Pressing this button re-arms a protected wall outlet; 2,000,000 a year, indoors. Take the axis of its pin as datum and heights from the steel strap below, in mm. It slides in a window of the cover from Y -4.75 to 4.75 that ends at X 7.5, next to another button whose edge is at X -5.45. The cover's face is at 7.8, and a collar round the window, with its underside at 4.0, must stop the button on its way up; the strap, with a 6.2 hole for spring and pin, must stop it after 2.9 of travel. A pin with a 2.0 stud, 5.2 long, is pressed in from below with its shoulder at 1.3, and a spring of 4.3 inside diameter round it pushes up with 9 to 13 N, its end at 7.0. Fingers press with up to 25 N.

Two stops, a spring and a pin all meet in this cap, so I mould it in flame-retardant nylon with every feature open from below.

The cap is 12.6 x 9.2 mm, which leaves 0.15 mm to the window and 0.2 to the neighbouring button. Its top stands 0.6 mm above the face when released, with bevelled edges. The walls are 1.1 mm and the roof 1.4.

Flanges along two sides stand out 1.0 mm and catch under the collar. Their lower faces start 2.9 mm above the strap, so the strap ends the stroke.

Inside, a post 4.1 mm across centres the spring, whose end bears on the roof at 7.0. The post's 1.92 mm hole grips the 2.0 mm stud. It is 5.5 mm deep, so the pin seats on its shoulder and not on its tip, and the finger's push goes through that shoulder.

The part in CadQuery (millimetres):

```python
"""Reset button. The pin's axis is at X 0, Y 0; the strap's upper face, the brief's zero for heights, is at Z 30.2."""

from math import atan2, cos, degrees, radians, sin, tan
import cadquery as cq

DRAFT = 0.5
COLLAR_Z = 34.2
BUTTON_Z = 33.1
BUTTON_Y = 4.6
RESET_X, RESET_TOP = (-5.25, 7.35), 38.6
STUD_D, STUD_Z, PIN_TOP = 2, 31.5, 36.7  # the pin's end in the button


def button_cap(xs, top, roof):
    """A hollow cap with a bevelled top, and two flanges that the cover stops."""
    length = xs[1] - xs[0]
    base = cq.Workplane("XY", origin=((xs[0] + xs[1]) / 2, 0, BUTTON_Z))

    # the bevel takes 0.8 off the top face and 0.35 off the drafted walls
    bevel_height = 0.35 * cos(radians(DRAFT))
    bevel_inset = 0.8 + 0.35 * sin(radians(DRAFT))
    cap = (
        base.rect(length, 2 * BUTTON_Y)
        .extrude(top - bevel_height - BUTTON_Z, taper=DRAFT)
        .faces(">Z")
        .wires()
        .toPending()
        .workplane()
        .extrude(bevel_height, taper=degrees(atan2(bevel_inset, bevel_height)))
    )

    flanges = base.rect(length - 1, 2 * (BUTTON_Y + 1)).extrude(COLLAR_Z - BUTTON_Z)
    hollow = base.rect(length - 2.2, 2 * (BUTTON_Y - 1.1)).extrude(top - roof - BUTTON_Z, taper=DRAFT)
    return cap.union(flanges).cut(hollow)


# holds the pin and centres the spring
stud_top = RESET_TOP - 1.4
stud_r = 4.1 / 2
stud = (
    cq.Workplane("XZ")
    .polyline([
        (0, STUD_Z),
        (stud_r - (stud_top - STUD_Z) * tan(radians(DRAFT)), STUD_Z),
        (stud_r, stud_top),
        (0, stud_top),
    ])
    .close()
    .revolve(360, (0, 0, 0), (0, 1, 0))
)
pin_hole = (
    cq.Workplane("XY", origin=(0, 0, STUD_Z))
    .circle((STUD_D - 0.08) / 2)
    .extrude(PIN_TOP + 0.3 - STUD_Z)
)

result = button_cap(RESET_X, RESET_TOP, 1.4).union(stud).cut(pin_hole)
```
